We need the piece that carries a crane-type rail on the side of a runway beam. Four stand end to end on each 8 m beam; 160 a year.

Datum: the rail's top edge, at the middle of its length. The rail is 80 high, 30 thick and 2,010.4 long, at a pitch of 2,010.6. Its back must stand 50 mm off the beam's face. Sixteen M10 screws hold it and the 40 mm square rack on its front, 125.66 apart, 15 below the datum. Two 10 mm spring pins sit on the same line, 974.5 either side of the middle, and go 15 mm in.

A roller puts up to 10.5 kN on the rail's top edge, and it must not feel a step at the joints. Keep everything above the datum clear, because rollers are drawn out there. Keep clear from 55 mm below it too, where a side roller runs behind the rail. Our mill covers 2.1 m in one setting.

The rail needs a straight, continuous seat 50 mm off a beam that won't be straight after welding. So I saw 60 x 25 flat bar in S235, weld it on, then mill the seat down to 50 mm and drill and tap it for the screws. One strip per rail, 2,010.4 mm long, fits one setting of the mill.

The bar is 25 mm high, from 2.5 to 27.5 mm below the rail's top edge. That centres it on the screw line and leaves both roller spaces free. The load acts 65 mm from the beam: 10.5 kN x 65 mm = 683 N m. Spread over 200 mm of strip, that is 33 MPa.

The ends are bevelled 25° so that neighbours can be butt welded before milling. The strip then bends as one across the joint, so a loaded rail doesn't sink below its neighbour. The M10 threads are blind, 25 mm deep. The pin holes are drilled last, through the rail once its joints are set. They go 18 mm deep, so the pins don't bottom.

CAD program (FreeCAD, mm):

```python
"""Runway strip, as finished on the beam. The origin is on the beam's face, level with the rail's top edge at
mid-length; y points down and z out to the rail, so the bevels open upward."""

import math
import FreeCAD as App
import Part
from FreeCAD import Vector

MODULE = 4
PITCH = math.pi * MODULE
RACK_GAP = 0.2
RUNWAY_RACK_TEETH = 160
TEETH_A_SCREW = 10
SCREW_LINE = 15
PIN_D = 10
PIN_SEAT = 15
PIN_BESIDE = 32
STRIP_W, STRIP_T = 25, 50  # leaves room behind the rail for a side roller, and to draw a carrying roller out
STRIP_BEVEL = 25  # degrees, at each end, for the butt weld
Z = Vector(0, 0, 1)
METRIC = {10: 1.5}  # thread: pitch


def tapped(m, at, depth):
    return at, m, depth, METRIC[m]


def spaced(pitch, count, middle=0):
    return [middle + pitch * (k - (count - 1) / 2) for k in range(count)]


def row(pitch, count, y, z, middle=0):
    return [Vector(x, y, z) for x in spaced(pitch, count, middle)]


def drill(part, *sets):
    """Cuts sets of blind holes in the part, down from their mouths."""
    holes = []
    for at, d, depth, pitch in sets:
        core = round(d - pitch, 1)
        drilled = depth + 3 * pitch
        for p in at:
            hole = Part.makeCylinder(d / 2, depth, p, -Z)
            point = Part.makeCone(core / 2, 0, 0.3 * core, p - Z * drilled, -Z)
            if pitch:
                point = Part.makeCylinder(core / 2, drilled - depth, p - Z * depth, -Z).fuse(point)
            holes.append(hole.fuse(point))
    return part.cut(holes)


def outline(points):
    corners = [Vector(x, y, 0) for x, y in points]
    return Part.Face(Part.makePolygon(corners + corners[:1]))


def mirrored(half):
    return half + [(-u, v) for u, v in reversed(half)]


def rack_screws(teeth, z, line=SCREW_LINE):
    """One row of screws holds rack and rail to their seat."""
    return row(TEETH_A_SCREW * PITCH, round(teeth / TEETH_A_SCREW), line, z)


def rack_pins(teeth, racks, z, depth):
    """A pin beside the first and the last screw of each rack. Only the rail is drilled beforehand: it is the
    template for rack and seat, which are drilled once the joints have been set with a gauge rack."""
    screws, each = rack_screws(teeth * racks, z), teeth // TEETH_A_SCREW
    at = [p + Vector(shift, 0, 0) for ends, shift in ((screws[::each], -PIN_BESIDE), (screws[each - 1::each], PIN_BESIDE)) for p in ends]
    return at, PIN_D, depth, 0


RUNWAY_STRIP_HOLES = [tapped(10, rack_screws(RUNWAY_RACK_TEETH, STRIP_T), 25), rack_pins(RUNWAY_RACK_TEETH, 1, STRIP_T, PIN_SEAT + 3)]

root = (RUNWAY_RACK_TEETH * PITCH - RACK_GAP) / 2
mouth = root - STRIP_W * math.tan(math.radians(STRIP_BEVEL))
strip = outline(mirrored([(mouth, SCREW_LINE - STRIP_W / 2), (root, SCREW_LINE + STRIP_W / 2)])).extrude(Z * STRIP_T)
strip = drill(strip, *RUNWAY_STRIP_HOLES)

result = strip
Part.show(result)
```
